A small fan's rotor turns at up to 8,000 rpm in two ball bearings, and this part holds both and carries the stator. Heights are from the fan's outlet face.
- Bearings: 9 mm outside, 4 mm wide, at 2.8 to 6.8 mm and 20 to 24 mm, bonded in. Inner rings are 5.6 mm across and must turn freely.
- The rear bearing is pushed toward the front with up to 9 N, the front one toward the rear with 5.4 N.
- Plastic motor seat: moulded round the part up to 9 mm.
- Stator: 12.05 mm bore, from 12 to 24 mm, bonded on. An insulator with a 14.4 mm hole starts at 11.1 mm.
- A hard push on the rotor lands on the front end, from 24.9 mm.
- The bearings must run in line.
- Yearly need: 100,000.

Two bearings in line call for one turned piece with both seats cut in the same chucking. Free-cutting brass suits that.

The 9.02 mm seats leave 0.02 mm for retaining compound. Between them the bore drops to 7.8 mm. This makes a 0.6 mm shoulder for each outer ring, facing the way its load comes, and stays clear of the 5.6 mm inner rings. Chamfers of 0.3 mm lead the bearings in.

The outside is 12 mm, a sliding fit in the stator. The foot, from 2.7 to 9 mm, is to be knurled so that the plastic grips it. Above it a 14 mm collar, 2.5 mm high, rests on the moulded seat, so a push on the rotor doesn't depend on the knurl alone. The collar ends 0.5 mm short of the stator and reaches into the insulator's hole. The front end stops at 24.5 mm, leaving the rotor 0.4 mm before it lands.

The part in CadQuery (millimetres):

```python
"""Bearing tube."""

import cadquery as cq

BEARING_D = 9
BEARING_W = 4
BEARING_Z = (2.8, 20)
TUBE_D, TUBE_BORE, TUBE_Z0, TUBE_Z1, TUBE_CHAMFER = 12, 7.8, 2.7, 24.5, 0.3
COLLAR_D, COLLAR_Z, COLLAR_H, SEAT_D = 14, 9, 2.5, BEARING_D + 0.02  # the outer rings are bonded with retaining compound


def turned(*points):
    """A solid of revolution through (radius, z) points."""
    return cq.Workplane("XZ").polyline(points).close().revolve(360, (0, 0, 0), (0, 1, 0))


r, seat, c = TUBE_D / 2, SEAT_D / 2, TUBE_CHAMFER
rear, front, collar = BEARING_Z[0] + BEARING_W, BEARING_Z[1], COLLAR_Z + COLLAR_H

result = turned((seat + c, TUBE_Z0), (r, TUBE_Z0), (r, COLLAR_Z), (COLLAR_D / 2, COLLAR_Z), (COLLAR_D / 2, collar), (r, collar),
                (r, TUBE_Z1 - c), (r - c, TUBE_Z1), (seat + c, TUBE_Z1), (seat, TUBE_Z1 - c), (seat, front), (TUBE_BORE / 2, front),
                (TUBE_BORE / 2, rear), (seat, rear), (seat, TUBE_Z0 + c))
```
